Half of the safety ring round a toddler's waist on a rocking horse: the left half, 10,000 a year.

Take as datum the middle of the backrest's top face, on the centreline. That face is 90 mm wide and 15 deep, and it slopes 1.5 degrees down toward the front; the rail lies in that plane. The backrest leans back 11 degrees. Its 3 mm pilot hole for this half starts 24 to the left and 1.6 ahead, and runs down and forward, 6 degrees off square to the face. The right half meets this one at the centreline. In front, the ring is closed by a 19 mm wooden rod across the horse. The rod's left end is 119 to the left, and its axis is 329 ahead and 11 above the plane. It has a 3 mm pilot hole in its end.

A child may hang 250 N on the rear corner. The ring must be at least 200 clear inside, and the horse no wider than 300 overall. Parents remove the rail when the child is about two, with a screwdriver. Expect chewing.

An L cut from flat board would have grain running across one of its legs. I laminate veneers round a form instead, with the grain following the bend, then trim, drill and paint the strip.

The section is 16 wide and 22 high, which puts the rod's axis at mid-height. The arm's inner face lies against the rod's end, 119 out, so the ring is 238 clear and 270 over both arms. The bend's centre-line radius is 81, about five times the thickness. The arm runs 10 past the rod's axis, just enough to cover its end, and its long edges are rounded to 2.

One 4 x 45 wood screw goes down into the backrest and one into the rod's end, both with sunk heads. A load on the corner prises this half up over the backrest's end. Hung where the bend meets the arm, 250 N acts 63 outside the line from there to the rod's end, and the rear screw holds only 23 inside it, so alone it would be pulled with 250 x 63 / 23, about 690 N. A dowel hole in the seam's face therefore ties this half to the other, whose rear screw shares the pull. The half stops 0.25 short of the centreline, so the arms can draw up to the rod.

The model, in FreeCAD:

```python
"""Left rail."""

import FreeCAD as App
import Part
from FreeCAD import Vector

PANEL = 18  # reach of a screw hole's cutter, each way from the screw's head
EDGE = 2  # radius of the edges that a child touches
SCREW_CLEAR = 4.5
SCREW_BORE = 8.5
DOWEL = 6
DOWEL_LENGTH = 30
DOWEL_ROOM = 0.5
ROD_LENGTH = 238
RAIL_WIDTH, RAIL_HEIGHT = 16, 22  # a strip of laminated veneers, with the grain round the bend
RAIL_BEND = 81
RAIL_REACH, RAIL_TIP = 329, 10  # back to handle; past the handle
RAIL_X = (ROD_LENGTH + RAIL_WIDTH) / 2  # middle of each arm
RAIL_GAP, RAIL_CORNER = 0.5, 2.5  # between the halves; radius of their ends' corners
SPLICE_HOLE = DOWEL_LENGTH / 2 + DOWEL_ROOM  # a dowel across the seam makes both screws share a load on one half
RAIL_SCREW_X, HANDLE_SINK = 24, 3
RAIL_SCREW_Y, RAIL_SCREW_SLANT, RAIL_SINK = -1.6, 6, 9  # slanted to stay in the middle of the leaning backrest

RAIL_SCREW_HEAD = App.Placement(
    Vector(RAIL_SCREW_X, RAIL_SCREW_Y, 0), App.Rotation(Vector(1, 0, 0), -RAIL_SCREW_SLANT)
) * App.Placement(Vector(0, 0, RAIL_HEIGHT - RAIL_SINK), App.Rotation())
HANDLE_SCREW_HEAD = App.Placement(
    Vector(RAIL_X + RAIL_WIDTH / 2 - HANDLE_SINK, -RAIL_REACH, RAIL_HEIGHT / 2), App.Rotation(Vector(0, 1, 0), 90)
)


def countersink(place, diameter, head_bore, depth=PANEL):
    """Cutter for a clearance hole with a countersink, counterbored where that lies under the face."""
    radius, head_radius = diameter / 2, head_bore / 2
    sink = head_radius - radius
    shank = Part.makeCylinder(radius, depth - sink, Vector(0, 0, -depth))
    cone = Part.makeCone(radius, head_radius, sink, Vector(0, 0, -sink))
    bore = Part.makeCylinder(head_radius, depth)
    cutter = shank.multiFuse([cone, bore])
    cutter.Placement = place
    return cutter


def fillet_uprights(shape, radius, corners):
    """Round the vertical edges that stand on the given (x, y) corners."""
    edges = [
        edge
        for edge in shape.Edges
        if any(all(abs(v.X - x) < 1e-4 and abs(v.Y - y) < 1e-4 for v in edge.Vertexes) for x, y in corners)
    ]
    return shape.makeFillet(radius, edges)


# The back runs along X on y = 0, and the arm forward from it.
half, seam, tip = RAIL_WIDTH / 2, RAIL_GAP / 2, -RAIL_REACH - RAIL_TIP

outline = [
    (seam, half),
    (seam, -half),
    (RAIL_X - half, -half),
    (RAIL_X - half, tip),
    (RAIL_X + half, tip),
    (RAIL_X + half, half),
]
wire = Part.makePolygon([Vector(x, y, 0) for x, y in outline + outline[:1]])
rail = Part.Face(wire).extrude(Vector(0, 0, RAIL_HEIGHT))
rail = fillet_uprights(rail, RAIL_BEND - half, [(RAIL_X - half, -half)])
rail = fillet_uprights(rail, RAIL_BEND + half, [(RAIL_X + half, half)])
rail = fillet_uprights(
    rail, RAIL_CORNER, [(seam, half), (seam, -half), (RAIL_X - half, tip), (RAIL_X + half, tip)]
)
rims = [edge for edge in rail.Edges if abs(edge.Vertexes[0].Z - edge.Vertexes[-1].Z) < 1e-4]
rail = rail.makeFillet(EDGE, rims)

dowel_hole = Part.makeCylinder(DOWEL / 2, SPLICE_HOLE, Vector(seam, 0, RAIL_HEIGHT / 2), Vector(1, 0, 0))

result = (
    rail
    .cut(countersink(RAIL_SCREW_HEAD, SCREW_CLEAR, SCREW_BORE))
    .cut(countersink(HANDLE_SCREW_HEAD, SCREW_CLEAR, SCREW_BORE))
    .cut(dowel_hole)
)
Part.show(result)
```
